A gear motor drives the worm of a solar tracker's slew drive through this piece, which also holds one of the worm's bearings and seals that end to IP65. Inward of the housing's 68 mm square face, taken as zero, lie a 52 mm bore and a bearing cup of that size with its back 8 mm deep, behind a shim of 0.2 to 1.1 mm, pushing outward with up to 32 kN; the face has four M6 threads on a 75 mm circle. The worm's 22 mm nose ends 6 mm outside the face and needs a 22 x 35 x 7 mm lip seal, and the motor, 56 mm across, brings a 30 mm pilot 5 mm high and four M5 tie bolts on a 45 mm circle that stand out 7 mm. Yearly need: 3,000.

Three things must line up with the worm: the cup, the seal and the motor. I therefore turn the spigot, seal seat and pilot bore in one chucking, on a square milled from 42CrMo4 flat bar.

The plate is 12 mm thick. That puts the motor's pilot 1 mm clear of the worm's nose, and it holds blind M5 threads 8 mm deep, whose drill points end about 1 mm short of the housing's face. The seal is pressed in from the bearing side against a shoulder.

The spigot is 51.95 mm across and 7.5 mm long, which leaves 0.5 mm for a middling shim. It carries an O-ring of 2 mm cord, squeezed by about 20%. A 44 mm relief in its end keeps the turning cone clear; the ring of metal left between relief and O-ring groove is 2.4 mm thick and takes the thrust at 32 kN / 350 mm² = 91 MPa. Each M6 screw carries 8 kN, or 398 MPa.

The part in CadQuery (millimetres):

```python
"""Motor adapter."""

from math import radians, tan
import cadquery as cq

WORM_OD = 52
SPIGOT_PLAY = 0.05
SMALL_EDGE = 0.5
PLATE_PCD = 75
PLATE_N = 4
PLATE_START = 45
PLATE_M = 6
MOTOR_PCD, MOTOR_N, MOTOR_START, MOTOR_M, MOTOR_DEPTH = 45, 4, 45, 5, 8
PITCH, CLEARANCE, DRILL_ANGLE = {5: 0.8, 6: 1, 8: 1.25, 10: 1.5}, {6: 6.6, 8: 9}, 140
BOSS = 68
BOSS_R = 7.5
ADAPTER_T = 12
PILOT_D = 30
SPIGOT_D, SPIGOT_L, RELIEF_D, RELIEF_DEPTH = WORM_OD - SPIGOT_PLAY, 7.5, 44, 3.5
GROOVE_D = 48.8
GROOVE_W = 2.7
GROOVE_Z = -3.8
NOSE_D = 22
INPUT_SEAL = (NOSE_D, 35, 7)
INPUT_SEAL_Z = 3


def turned(outline):
    """Revolves corners (radius, z) about the z axis."""
    return cq.Workplane("XZ").polyline(outline).close().revolve(360, (0, 0, 0), (0, 1, 0))


def drill_point(d):
    return d / 2 / tan(radians(DRILL_ANGLE / 2))


def drilled(m, depth):
    """Depth of the tap drill's full diameter under a blind thread."""
    return depth + 2.5 * PITCH[m]


def tapped_hole(m, depth):
    """A blind thread below z = 0, with the tap drill's end under it."""
    d, end = m - PITCH[m], drilled(m, depth)
    return turned([(0, 0), (m / 2, 0), (m / 2, -depth), (d / 2, -depth), (d / 2, -end), (0, -end - drill_point(d))])


def end_plate(thickness):
    """A square plate on z = 0, with the spigot that holds a bearing cup and carries an O-ring."""
    r, groove, relief, near, far = SPIGOT_D / 2, GROOVE_D / 2, RELIEF_D / 2, GROOVE_Z + GROOVE_W / 2, GROOVE_Z - GROOVE_W / 2
    plate = (
        cq.Workplane("XY")
        .box(BOSS, BOSS, thickness, centered=(True, True, False))
        .edges("|Z")
        .fillet(BOSS_R)
        .faces(">Z")
        .workplane(origin=(0, 0, thickness))
        .polarArray(PLATE_PCD / 2, PLATE_START, 360, PLATE_N)
        .hole(CLEARANCE[PLATE_M])
    )
    spigot = turned([(0, 0), (r, 0), (r, near), (groove, near), (groove, far), (r, far), (r, SMALL_EDGE - SPIGOT_L), (r - SMALL_EDGE, -SPIGOT_L),
                     (relief, -SPIGOT_L), (relief, RELIEF_DEPTH - SPIGOT_L), (0, RELIEF_DEPTH - SPIGOT_L)])
    return plate.union(spigot)


seat, pilot, mouth = INPUT_SEAL[1] / 2, PILOT_D / 2, RELIEF_DEPTH - SPIGOT_L

# Pilot bore of the gear motor, with the seal's seat behind it
bore = turned([(0, ADAPTER_T), (pilot + SMALL_EDGE, ADAPTER_T), (pilot, ADAPTER_T - SMALL_EDGE), (pilot, INPUT_SEAL_Z), (seat, INPUT_SEAL_Z),
               (seat, mouth + SMALL_EDGE), (seat + SMALL_EDGE, mouth), (0, mouth)])

# Four M5 on PCD 45 for the tie bolts of a through-bolted planetary gear motor
thread = tapped_hole(MOTOR_M, MOTOR_DEPTH).val()
motor_holes = (
    cq.Workplane("XY", origin=(0, 0, ADAPTER_T))
    .polarArray(MOTOR_PCD / 2, MOTOR_START, 360, MOTOR_N)
    .eachpoint(lambda loc: thread.moved(loc), useLocalCoordinates=True)
)

result = end_plate(ADAPTER_T).cut(bore).cut(motor_holes)
```
